- Closes the pressure end of a small air cylinder and brings the air in. 300 a year.
- Datum: bore axis and the cap's outer face. The barrel, 36 mm square with an 11.2 mm band standing 1.5 mm proud on one side, starts 12.5 mm in. Its bore is 20 mm, with a 1.1 mm lead-in, sealed by an 18 x 1 O-ring.
- Four M8 screws on a 22 mm square; heads 12.5 mm across and 7 mm long, which may not stand out.
- At rest the piston's 16.2 mm disc stops 12.4 mm from the datum face on a rubber ring 16.8 mm across and 1.5 mm thick. Its nut, on a washer 12 mm across, and rod tail reach to 6.7 mm. From 16.1 mm on, the piston fills the bore.
- A plate on the outer face locates by a 6 mm pin, 3 mm long, on the axis and a 3 mm dowel 10.2 mm to the side away from the band.
- M5 air port on the band, 8 mm from the face. Switch slots, 5 mm at the mouth, run on through the other three sides.
- Up to 10 bar, dry air.

At 300 a year I mill it from 6061. Spigot and recess are cut in one set-up, so they share an axis.

The spigot is 19.95 mm across and 3.2 mm long. Its groove starts 1 mm up, which puts the O-ring just past the barrel's lead-in, and an 18.5 mm floor squeezes the ring by a quarter. A 13.8 mm recess with its floor at 6 mm clears the rod's tail by 0.7 mm. The centring hole comes 4 mm deep from the other side. That leaves a 2 mm web between them. Even if the whole floor were that thin, it would see only 0.75 × 1 MPa × 6.9² / 2² = 9 MPa at 10 bar.

The screw heads sit in 13 mm counterbores, 7 mm deep and open at the corners, so they finish flush. From the M5 port a 2 mm drilling runs straight in and breaks into the recess, so no cross-hole needs plugging. The dowel's hole is reamed 2.98 mm for a press fit.

The part in build123d (millimetres):

```python
"""Rear cap."""

import math
from build123d import *

BORE, STROKE = 20, 10
BODY_L, BODY_W, CAP_T = 48, 36, 12.5
CAP_R = 7
BAND_W, BAND_H, BAND_R = 11.2, 1.5, 0.4  # raised band that carries the ports
BAND_FOOT, BAND_FOOT_R = 12.2, 1.5  # a cutter's radius at its foot
PORT_FACE = BODY_W / 2 + BAND_H
SLOT_MOUTH = 5  # sensor slots for 8-series proximity switches
SLOT_W, SLOT_LIP, SLOT_DEPTH, SLOT_R = 6.5, 1.5, 5, 1.6  # their inside
SLOT_ANGLES = (0, 90, 180)
SCREW_PITCH = 22  # the square of the four M8 screws
SCREW_SPOTS = [(a * SCREW_PITCH / 2, b * SCREW_PITCH / 2) for a, b in ((1, 1), (-1, 1), (-1, -1), (1, -1))]
EDGE, FINE_EDGE = 0.3, 0.2  # broken edges; the fine ones are at the spigot's end
DRILL_POINT = 118
DOWEL_D = 3
DOWEL_IN = 5.5
DOWEL_DRILL = 2.8
DOWEL_DRILLED = 7
DOWEL_SEAT = DOWEL_D - 0.02
DOWEL_AT = 10.2  # from the bore's axis
REAR_DOWEL = (DOWEL_AT, 0)
NOTCH_D, NOTCH_DEPTH, NOTCH_FROM = 13, 7, 8.5  # counterbores, open at the corners
CAP_HOLE = 8.4  # M8, ISO 273 fine
GROOVE_D, GROOVE_W = 18.5, 1.3  # squeezes an O-ring 18 x 1 by a quarter
GROOVE_AT, PILOT_L = 1, 0.9  # the ring seals behind the bore's lead-in, and the pilot goes in ahead of it
SPIGOT_D, SPIGOT_L = BORE - 0.05, GROOVE_AT + GROOVE_W + PILOT_L
CAP_L = CAP_T + SPIGOT_L
RECESS_D = 13.8  # room for the piston's nut and the rod's tail
CUSHION_D = 16.8
CUSHION_T = 1.5
CUSHION_PROUD = 0.3
REAR_FLOOR_Z = 6
PORT_AT, PORT_D, PORT_CSK = 8, 5, 5.3  # M5 air ports
PORT_THREAD, PORT_DRILLED, PASSAGE_D = 6, 8, 2
REAR_PASSAGE_TO = 6  # the supply drilling ends inside the recess, this far from the axis
CENTRING_D = 6
CENTRING_L = 4
TAP_DRILL = {4: 3.3, 5: 4.2, 8: 6.8}
PISTON_RIM = 0.7
SEAL_ROOM = 2.2
RING_L = 3
RING_AT = PISTON_RIM + SEAL_ROOM
RING_END = RING_AT + RING_L
MAGNET_T = 2
MAGNET_PLAY = 0.1
MAGNET_ROOM = MAGNET_T + 2 * MAGNET_PLAY
FRONT_HALF_L = RING_END + MAGNET_ROOM
REAR_HALF_FLOOR = 1.5
PISTON_X = CAP_L + CUSHION_PROUD + STROKE  # front face of the piston at rest, from the cylinder's far end
PISTON_END = PISTON_X + FRONT_HALF_L + REAR_HALF_FLOOR
REAR_CUSHION_Z = BODY_L - PISTON_END - CUSHION_T
UP = (Align.CENTER, Align.CENTER, Align.MIN)


def outline(corners):
    """A sketch through corners (u, v) or (u, v, radius)."""
    with BuildSketch(mode=Mode.PRIVATE) as shape:
        with BuildLine():
            Polyline([c[:2] for c in corners], close=True)
        make_face()
        for u, v, radius in (c for c in corners if len(c) == 3):
            fillet(shape.vertices().sort_by_distance((u, v, 0))[0], radius)
    return shape.sketch


def turned(corners):
    """A body of revolution about z, through corners (r, z)."""
    with BuildPart(mode=Mode.PRIVATE) as body:
        revolve(Plane.XZ * outline(corners), Axis.Z)
    return body.part


def drilled(*steps, csk=0):
    """The room of a blind hole that goes down from z = 0: steps of (diameter, depth), the last ending in the drill's point."""
    corners, top = [(0, 0)], 0
    if csk:
        top = (csk - steps[0][0]) / 2
        corners.append((csk / 2, 0))
    for d, depth in steps:
        corners += [(d / 2, -top), (d / 2, -depth)]
        top = depth
    return turned(corners + [(0, -top - d / 2 / math.tan(math.radians(DRILL_POINT / 2)))])


def rim(part, d, z):
    """The circular edge of diameter d at height z."""
    return [e for e in part.edges().filter_by(GeomType.CIRCLE) if abs(e.radius - d / 2) < 1e-4 and abs(e.arc_center.Z - z) < 1e-4]


def dowel_hole():
    return drilled((DOWEL_SEAT, DOWEL_IN), (DOWEL_DRILL, DOWEL_DRILLED), csk=DOWEL_D + 2 * EDGE)


def body_corners(radius):
    half, band, foot = BODY_W / 2, BAND_W / 2, BAND_FOOT / 2
    return [(half, -half, radius), (half, half, radius), (-half, half, radius), (-half, -half, radius),
            (-foot, -half, BAND_FOOT_R), (-band, -PORT_FACE, BAND_R), (band, -PORT_FACE, BAND_R), (foot, -half, BAND_FOOT_R)]


def sensor_slots():
    with BuildSketch(mode=Mode.PRIVATE) as slots:
        for angle in SLOT_ANGLES:
            with PolarLocations(BODY_W / 2 - (SLOT_LIP + SLOT_DEPTH) / 2, 1, angle):
                RectangleRounded(SLOT_DEPTH - SLOT_LIP, SLOT_W, SLOT_R)
            with PolarLocations(BODY_W / 2, 1, angle):
                Rectangle(SLOT_LIP + SLOT_DEPTH, SLOT_MOUTH)
    return slots.sketch


PORT_PLANE = Plane((0, -PORT_FACE, PORT_AT), x_dir=(1, 0, 0), z_dir=(0, -1, 0))


def cap_body(floor, cushion_z, passage_to, dowels):
    """The cap without its centring hole. The outer face lies on z = 0, and the spigot points up."""
    groove = CAP_T + GROOVE_AT
    with BuildPart(mode=Mode.PRIVATE) as cap:
        extrude(outline(body_corners(CAP_R)), CAP_T)
        chamfer(cap.faces().sort_by(Axis.Z)[0].edges(), EDGE)
        extrude(sensor_slots(), CAP_T, mode=Mode.SUBTRACT)
        with BuildSketch():
            with Locations(*SCREW_SPOTS):
                Circle(NOTCH_D / 2)
            with GridLocations(2 * NOTCH_FROM + NOTCH_D, 2 * NOTCH_FROM + NOTCH_D, 2, 2):
                Rectangle(NOTCH_D, NOTCH_D)
        extrude(amount=NOTCH_DEPTH, mode=Mode.SUBTRACT)
        with Locations(*SCREW_SPOTS):
            Hole(CAP_HOLE / 2)
        add(turned([(0, CAP_T), (SPIGOT_D / 2, CAP_T), (SPIGOT_D / 2, groove), (GROOVE_D / 2, groove), (GROOVE_D / 2, groove + GROOVE_W), (SPIGOT_D / 2, groove + GROOVE_W),
                    (SPIGOT_D / 2, CAP_L), (0, CAP_L)]))
        for d, z in ((RECESS_D, floor), (CUSHION_D, cushion_z)):
            with Locations((0, 0, z)):
                Cylinder(d / 2, CAP_L, align=UP, mode=Mode.SUBTRACT)
        chamfer(rim(cap, CAP_HOLE, NOTCH_DEPTH), EDGE)
        chamfer(rim(cap, SPIGOT_D, CAP_L) + rim(cap, CUSHION_D, CAP_L), FINE_EDGE)
        with Locations(*[Location((-z, y, 0), (180, 0, 0)) for y, z in dowels]):
            add(dowel_hole(), mode=Mode.SUBTRACT)
        with Locations(PORT_PLANE):
            add(drilled((PORT_D, PORT_THREAD), (TAP_DRILL[PORT_D], PORT_DRILLED), csk=PORT_CSK), mode=Mode.SUBTRACT)
            add(drilled((PASSAGE_D, PORT_FACE - passage_to)), mode=Mode.SUBTRACT)
    return cap.part


with BuildPart() as cap:
    add(cap_body(REAR_FLOOR_Z, REAR_CUSHION_Z, REAR_PASSAGE_TO, [REAR_DOWEL]))
    Cylinder(CENTRING_D / 2, CENTRING_L, align=UP, mode=Mode.SUBTRACT)
    chamfer(rim(cap, CENTRING_D, 0), EDGE)

result = cap.part
```
